Seal the joint between a motor's power socket and the roof of its socket box, to IP67, against coolant and oil.

Everything is centred on the socket. Its flange is 57.15 mm square, held by four M4 screws at the corners of a 44.45 mm square. The roof below is 57.5 mm square. Round its hole stands a bare metal rim, 50.2 mm outside and 0.8 mm high. The flange must come to rest on this rim, because the socket's shell is earthed through it. The screws pass through the sealed joint and on into the box; a bonded seal under each head closes the way along its shank.

One is fitted to each of 3,000 motors a year. The joint is warm in service and may be opened for repair.

The metal rim sets the gap at 0.8 mm, so a 1 mm sheet is squeezed by 20 % however hard the screws are tightened, and the flange still reaches bare metal.

The centre hole is 52.2 mm, 1 mm clear of the rim all round. A 50.4 mm hole would clear it by only 0.1 mm, which is too little: squeezed from 1 mm to 0.8 mm, even the narrowest band, then 3.4 mm wide, would spread by about 0.4 mm to each side, and a steel-rule die can cut the hole 0.25 mm small, so rubber could be trapped on the earthing face. The outside follows the socket's flange, 57.15 mm square with 6.35 mm corners. The narrowest band, at the middle of each side, is 2.5 mm wide. Four 4.5 mm holes pass the screws, with 3.1 mm of rubber left between each and the centre hole.

Fluororubber withstands oil, coolant and heat. A flat outline with round holes needs only a steel-rule die.

CAD program (CadQuery, mm):

```python
"""Power gasket."""

import cadquery as cq

CLEAR = {2: 2.4, 2.5: 2.9, 3: 3.4, 4: 4.5, 5: 5.5, 10: 11}
LEAD_IN = 0.5
GASKET_T = 1
GASKET_PLAY = 1  # round the rim, for the squeezed rubber to spread into
STOP_W = 1.1  # of the rims that stop on metal inside a gasket
POWER = dict(flange=57.15, t=3.4, screws=44.45, screw=4, shell=50.8, bore=44, high=21, back=47, deep=10, pin=5.7, pin_h=16, cup=8)


def square_of(x, y):
    return [(x, y), (-x, y), (-x, -y), (x, -y)]


def socket_screws(size):
    return square_of(size["screws"] / 2, size["screws"] / 2)


def collar_d(size):
    """The rim round a socket's hole, on which its flange stops."""
    return size["back"] + 2 * LEAD_IN + 2 * STOP_W


size = POWER

gasket = (
    cq.Workplane("XY")
    .rect(size["flange"], size["flange"])
    .extrude(GASKET_T)
    .edges("|Z")
    .fillet((size["flange"] - size["screws"]) / 2)
    .faces(">Z")
    .workplane(origin=(0, 0, 0))
    .hole(collar_d(size) + 2 * GASKET_PLAY)
    .pushPoints(socket_screws(size))
    .hole(CLEAR[size["screw"]])
)

result = gasket
```
